- Keeps six motor coils off the front end of the stator iron and holds their end turns in shape while they are wound.
- Datum: the iron's end face, on the axis; heights run away from it.
- Six teeth, 7 mm wide, every 60° from 0°. Film liners, 0.25 mm thick, line the slots and stand 1 mm out of the face.
- Each coil lies between radii 15.25 and 21.65 mm and builds up 4 mm over its support.
- Holes of 2 mm in the iron at radius 24, at 60, 180 and 300°.
- Rotor: radius 13.45 mm.
- Metal screw bosses, 5 mm wide, at 0, 120 and 240° on radius 25.5. Their inner sides lie at radius 23 up to a height of 6.5; between radii 14 and 26, other metal, covered with a film, begins at 7.05. Further in, the front bearing's metal hub, radius 13.5, begins at 5.
- Winding up to 130 °C, then varnish and baking. 20,000 a year.

Thin walls have to bear wire tension and 130 °C, so the part is moulded in glass-filled PA6.

- A ring, 50.4 mm across and 1.2 thick, with six arms lies round the liners' ends. It is thicker than the 1 mm they stand out, and the cheeks above shut them in, so no wire meets an iron edge.
- Over each arm a rounded former lifts the wire 1.6 mm off the iron.
- Cheeks 0.95 mm thick hold the coil on both sides and rise to 6.1 mm, 0.5 above the winding. That stays 0.95 below the film on the metal.
- The inner cheeks begin at radius 14.3, clear of the rotor by 0.85 and of the hub by 0.8. The outer ones end at 22.6, clear of the screw bosses by 0.4.
- Three pegs, 1.75 × 2.5 mm, place it until the coils hold it.
- The cheeks have 0.6° of draft.

The part in build123d (millimetres):

```python
"""Front insulator."""

import math
from build123d import *

LEAD_IN = 0.3
TIE_CIRCLE, TIES = 51, 3
TIE_BOSS_D = 5
SLOTS = 6
TOOTH_W, SHOE_U, FLOOR_U, FLOOR_V = 7, 15, 21.9, 7.7  # along (u) and across (v) a tooth
SLOT_OPEN = 2.4
SLOT_NECK = 15
PEG_D = 1.75
PEG_L = 2.5
PEG_R = 24
LINER_T = 0.25
PLATE_D, PLATE_T, PLATE_GAP, PLATE_PLAY = 50.4, 1.2, 0.6, 0.05  # insulators: the part that lies round the liners' ends
FORMER_T = 1.6
FORMER_R = 0.35
CHEEK_T = 0.95
CHEEK_OVER = 0.5
CHEEK_IN_W = 13.4
CHEEK_OUT_W = 15
MOULD_DRAFT = 0.6
WIRE_PITCH = 0.75
LAYER_TURNS = (8, 7, 7, 7, 7, 7)  # 43 turns
CROSSED = 0.8
COIL_IN = SHOE_U + LINER_T
COIL_OUT = FLOOR_U - LINER_T
NESTED = WIRE_PITCH * math.sin(math.radians(60))  # from layer to layer, where each turn lies in the groove of two others
FRONT_BUILD, REAR_BUILD = (WIRE_PITCH + (len(LAYER_TURNS) - 1) * step for step in (NESTED, CROSSED))
TOOTH_ANGLES = [k * 360 / SLOTS for k in range(SLOTS)]
TIE_ANGLES = [k * 360 / TIES for k in range(TIES)]
PEG_ANGLES = [a for a in TOOTH_ANGLES if a not in TIE_ANGLES]
DOWN = (Align.CENTER, Align.CENTER, Align.MAX)


def turned(angle, u, v=0):
    """The point u along and v across the radius at that angle."""
    c, s = math.cos(math.radians(angle)), math.sin(math.radians(angle))
    return u * c - v * s, u * s + v * c


def around(radius, angles, z=0):
    """Places on a circle, each with its x pointing outward."""
    return [Rot(0, 0, a) * Pos(radius, 0, z) for a in angles]


def slot_corners():
    """One winding slot about the x axis: from the neck along a shoe, a tooth and the yoke, and back."""
    side = [(SLOT_NECK, SLOT_OPEN / 2)] + [turned(180 / SLOTS, u, -v) for u, v in ((SHOE_U, TOOTH_W / 2), (FLOOR_U, TOOTH_W / 2), (FLOOR_U, FLOOR_V))]
    return side + [(x, -y) for x, y in reversed(side)]


build = FRONT_BUILD
cheek_w = CHEEK_OUT_W

arm_w, arm_u = TOOTH_W - 2 * PLATE_PLAY, COIL_IN - CHEEK_T
with BuildPart() as plate:
    with BuildSketch():
        Circle(PLATE_D / 2)
        with BuildSketch(mode=Mode.SUBTRACT):
            RegularPolygon(FLOOR_U + PLATE_PLAY, SLOTS, major_radius=False, rotation=180 / SLOTS)
            RegularPolygon(slot_corners()[3][0] + PLATE_PLAY, SLOTS, major_radius=False, mode=Mode.INTERSECT)
        with Locations(*around(arm_u, TOOTH_ANGLES)):
            Rectangle(COIL_OUT + CHEEK_T - arm_u, arm_w, align=(Align.MIN, Align.CENTER))
        with PolarLocations(TIE_CIRCLE / 2, TIES):
            Circle(TIE_BOSS_D / 2 + PLATE_GAP, mode=Mode.SUBTRACT)
    extrude(amount=PLATE_T)
    with BuildPart(mode=Mode.PRIVATE) as former:
        with BuildSketch(Plane.YZ.offset(COIL_IN - CHEEK_T / 2)) as bridge:
            with Locations((0, PLATE_T)):
                Rectangle(arm_w, FORMER_T - PLATE_T, align=(Align.CENTER, Align.MIN))
            fillet(bridge.vertices().group_by(Axis.Y)[-1], FORMER_R)
        extrude(amount=COIL_OUT - COIL_IN + CHEEK_T)
        with BuildSketch(Plane.XY.offset(PLATE_T)):
            with Locations((COIL_IN - CHEEK_T / 2, 0)):
                RectangleRounded(CHEEK_T, CHEEK_IN_W, 0.3)
            with Locations((COIL_OUT + CHEEK_T / 2, 0)):
                RectangleRounded(CHEEK_T, cheek_w, 0.3)
        extrude(amount=FORMER_T + build + CHEEK_OVER - PLATE_T, taper=MOULD_DRAFT)
    with PolarLocations(0, SLOTS):
        add(former.part)
    with Locations(*around(PEG_R, PEG_ANGLES)):
        Cylinder(PEG_D / 2, PEG_L, align=DOWN)
    chamfer(plate.edges().group_by(Axis.Z)[0], LEAD_IN)

result = plate.part
```
